Every tool on this robot bolts to this part, so its front must follow ISO 9409-1-40-4-M6 and accept a centring spigot 4 mm long. Its back sits on a gear unit's 52 mm output face, which has an 8 mm centre bore, six M4 threads on a 17 mm circle and two 5 mm pin holes on a 42 mm circle, in line with two opposite threads, and the tool face must lie 14 mm ahead of it. A spring-loaded zeroing pin, 4 mm thick, comes in radially 3.5 mm ahead of the output face, in line with the two pin holes, and needs a V notch with its root at 27 mm radius; the load is a 5 kg tool and 34 N m at the peak, with tools changed often.

The standard fixes the front: a 50 mm rim, a 25 mm recess, four M6 threads and a 6 mm dowel hole on a 40 mm circle. The recess also has to hide the screws into the gear unit. Their heads span 24 mm and are 4 mm high, so I make it 9 mm deep. That leaves 5 mm for the tool's spigot and a 5 mm floor under the heads.

Six small screws near the axis are a poor grip for torque. The two pins carry it, 34 / 0.042 = 810 N each, and an 8 mm stub centres the part.

Behind the rim the diameter grows to 58 mm, because a notch with its root at 27 mm radius would miss a 50 mm rim.

C45 steel keeps the M6 threads sound through many tool changes, where aluminium would wear. The body is turned from bar; holes and notch follow on the mill.

The model, in build123d:

```python
"""Tool flange. ISO 9409-1-40-4-M6.

z = 0 is the tool face and z points toward the tool; the gear unit's output face lies at z = -14.
"""

from build123d import *

SHOULDER_X = 180
SHOULDER_Z = 400
FOREARM = 620
FLANGE_X = 115
CLEAR = {3: 3.4, 4: 4.5, 5: 5.5, 6: 6.6, 8: 9, 10: 11, 12: 13, 16: 18}
SLIP = 0.03
BUFFER_Z = (163, 505)
A6_FACE = 101
NOTCH_DEPTH = 4
NOTCH_ROOT = 0.1
FLANGE_CIRCLE = 40


def facing(way, x=0, y=0, z=0):
    """A place whose z points the given way."""
    normal = [(1 if way[0] == "+" else -1) * (way[1] == name) for name in "XYZ"]
    return Plane((x, y, z), x_dir=(0, 1, 0) if way[1] == "X" else (1, 0, 0), z_dir=normal).location


def up(z):
    return Pos(0, 0, z)


def spin(angle):
    return Rot(0, 0, angle)


FLIP, HERE = Rot(180, 0, 0), Location()


def bolt_circle(place, d, angles, start=0):
    """Places on a circle: at the given angles, or so many evenly spaced."""
    angles = [start + 360 * k / angles for k in range(angles)] if isinstance(angles, int) else angles
    return [place * spin(a) * Pos(d / 2, 0, 0) for a in angles]


def each(places, step):
    return [p * step for p in places]


def turned(profile, places=(HERE,), mode=Mode.ADD):
    """Revolves a profile of (diameter, z) corners; a third number chamfers that corner."""
    corners, points = [Vector(p[0] / 2, p[1]) for p in profile], []
    for k, p in enumerate(profile):
        here, others = corners[k], (corners[k - 1], corners[(k + 1) % len(corners)])
        points += [here + (o - here).normalized() * p[2] for o in others] if len(p) > 2 else [here]
    with BuildPart(mode=Mode.PRIVATE) as feature:
        with BuildSketch(Plane.XZ):
            Polygon(*points, align=None)
        revolve(axis=Axis.Z)
    add([p * feature.part for p in places], mode=mode)


def bored(places, d, depth, above=0, lead=0):
    """Flat-bottomed or through holes, going down from each place."""
    mouth = [(d, -lead), (d + 2 * lead, 0)] if lead else [(d, above)]
    turned([(0, -depth), (d, -depth), *mouth, (0, above)], places, Mode.SUBTRACT)


def oval(x0, x1, radius):
    with BuildSketch(mode=Mode.PRIVATE) as sketch:
        with Locations(((x0 + x1) / 2, 0)):
            SlotCenterToCenter(x1 - x0, 2 * radius)
    return sketch.sketch


def prism(sketch, z0, z1, places=(HERE,), mode=Mode.ADD, taper=0):
    for p in places:
        extrude(p * up(z0) * sketch, abs(z1 - z0), dir=Plane(p).z_dir * (1 if z1 > z0 else -1), taper=taper, mode=mode)


def notch(place, length):
    """A 90 degree V along x, its root at the place."""
    prism(oval(-length / 2, length / 2, NOTCH_ROOT + NOTCH_DEPTH), NOTCH_DEPTH, 0, [place], Mode.SUBTRACT, 45)


NOTCH = {"A1": (facing("-Y", 0, -71, 222) * spin(90), 8), "A2": (facing("-Y", SHOULDER_X, -52, SHOULDER_Z - 108) * spin(90), 8), "A3": (facing("+Y", 0, -100.5, BUFFER_Z[1]) * spin(90), 8),
         "A4": (facing("-Y", 435 - FOREARM, -48), 4), "A5": (facing("+X", 36, 49), 6), "A6": (facing("-Y", 104.5 - FLANGE_X, -27), 7)}
FLANGE_SCREWS, FLANGE_DOWEL, HUB_SCREWS = bolt_circle(HERE, FLANGE_CIRCLE, 4, 45), Pos(0, FLANGE_CIRCLE / 2), bolt_circle(HERE, 17, 6)
HUB_DOWELS = bolt_circle(up(A6_FACE - FLANGE_X) * FLIP, 42, 2)  # they carry the torque
FLANGE_NOTCH = (facing("+X").inverse() * NOTCH["A6"][0], NOTCH["A6"][1])

back = A6_FACE - FLANGE_X
with BuildPart() as flange:
    turned([(0, back - 4), (8 - SLIP, back - 4, 0.5), (8 - SLIP, back), (58, back, 0.5), (58, -7, 0.5), (50, -7), (50, 0, 0.5), (25, 0, 0.5), (25, -9), (0, -9)])
    bored(FLANGE_SCREWS, 6, -back)
    bored([FLANGE_DOWEL], 6, -back)
    bored(each(HUB_SCREWS, up(-9)), CLEAR[4], 5)
    bored(HUB_DOWELS, 5, 6.5)
    notch(*FLANGE_NOTCH)

result = flange.part
```
